- When a contactor's coil is switched off, springs throw its armature back. This part stops the armature quietly and sets its rest position.
- It is carried on a steel tube, 10 mm outside and 77 mm long, which is clamped between two bracket cheeks 77 mm apart.
- The armature strikes from below with a flat face 74 mm wide, centred between the cheeks, 81 mm from its shaft.
- Slots in the cheeks let the tube's axis be set between 5.5 and 13.4 mm from the resting armature's face. This adjusts the contact gap.
- At rest the return spring presses with 29 N at 22 mm from the shaft.
- Up to 1,000 blows an hour, 2.5 million in all.
- Dusty indoor air at 40 °C, above a warm coil.
- Yearly need: 2,000.

The blow has to be absorbed over the armature's whole width, and the rest position must stay adjustable. A length of NBR rubber tube does both, and cutting it from stock needs no mould for 2,000 pieces a year.

The 10 mm bore fits the steel tube. The length of 77 mm fills the space between the cheeks, so the buffer cannot wander and the 74 mm armature always lands on rubber. The steel tube is equally long and takes the screw's clamping, so the rubber is not squeezed endways.

The outside is 15 mm, which leaves a 2.5 mm wall between armature and steel. It puts the axis 7.5 mm from the armature's face, so the slots still allow about 2 mm of adjustment toward the armature as the rubber wears or sets.

The standing load is small: 29 N × 22 / 81 = 7.9 N. The repeated blow is what must be proved by test.

The model, in CadQuery:

```python
"""Buffer."""

import cadquery as cq

CHEEK_GAP = 77
BUFFER_D = 15
BUFFER_BORE = 10

bore = BUFFER_BORE
outside = BUFFER_D
height = CHEEK_GAP

result = cq.Workplane("XY").circle(outside / 2).circle(bore / 2).extrude(height)
```
